A toothed belt runs on the outer face of a robot's hand, between two shafts 82.5 mm apart, and needs a cover that survives knocks inside a press. The pulleys are 46 mm across. The tallest thing under the cover, the screw of the belt tensioner, stands 20.7 mm above the flat mounting face. That face is an oval of 45 mm radius round the two shafts. Its nine M4 threads, 7 mm deep, lie on a smaller oval of 37.5 mm radius. Oil mist and dust must stay out, and fitters want to look at the belt without removing the cover. The press opening leaves 50 mm beyond the face. Volume: 1,500 a year.

I mill the cover from solid 6061, which needs no casting tool at this volume and gives a thick shell. It follows the mounting face's outline and stands 27 mm high. The room inside is 22 mm deep, 1.3 mm above the tensioner's screw, under a roof 5 mm thick. At a radius of 29.5 mm it clears the pulleys by 6.5 mm.

The wall is 15.5 mm wide, so the M4 screws fit inside it with their heads sunk out of harm's way. They seat 8.5 mm above the face, so a 14 mm screw enters its thread by 5.5 mm.

A recess 1 mm deep round the room takes a foam gasket, while the rim seats on metal. The outer edge is rounded by 8 mm, so it glances off a die and doesn't catch. A tapped M6 hole in the roof, closed by a screw, gives the view of the belt. It lies 21 mm from the line between the shafts, where the belt's straight run passes under it. At 14 mm a straight look would fall between the belt's two runs and miss this one by 2.3 mm. The screw is 8 mm long and ends 4 mm above the belt.

CAD program (CadQuery, mm):

```python
"""Belt cover."""

import math
import cadquery as cq

CLEAR = {3: 3.4, 4: 4.5, 5: 5.5, 6: 6.6, 8: 9, 10: 11, 20: 22}


def polar(r, angle):
    return r * math.cos(math.radians(angle)), r * math.sin(math.radians(angle))


LEG_RADIUS = 45
BELT_CENTRES = 82.5
COVER_HEIGHT, COVER_ROOM, COVER_ROUND, COVER_SEAT = 27, (29.5, 22), 8, 8.5
GASKET_SEAT = (34.5, 1)
COVER_SCREWS = [(-37.5, 0)] + [(x, side * z) for side in (1, -1) for x, z in (polar(37.5, 115), (BELT_CENTRES / 2 - 8, 37.5), (BELT_CENTRES - 4, 37.5), (BELT_CENTRES + polar(37.5, 32)[0], polar(37.5, 32)[1]))]
COVER_PORT = (BELT_CENTRES / 2, -21)  # for a look at the belt, over its straight run


def oval(radius, height):
    """The outline of the belt's room, cover and gasket, raised to a height."""
    return (
        cq.Workplane("XY")
        .center(BELT_CENTRES / 2, 0)
        .slot2D(BELT_CENTRES + 2 * radius, 2 * radius)
        .extrude(height)
    )


def make_belt_cover():
    cover = oval(LEG_RADIUS, COVER_HEIGHT).faces(">Z").edges().fillet(COVER_ROUND)
    for radius, depth in (COVER_ROOM, GASKET_SEAT):
        cover = cover.cut(oval(radius, depth))
    return (
        cover
        .faces(">Z").workplane(origin=(0, 0, COVER_HEIGHT))
        .pushPoints(COVER_SCREWS)
        .cboreHole(CLEAR[4], 8, COVER_HEIGHT - COVER_SEAT)
        .faces(">Z").workplane(origin=(0, 0, COVER_HEIGHT))
        .pushPoints([COVER_PORT])
        .hole(6)
    )


result = make_belt_cover()
```
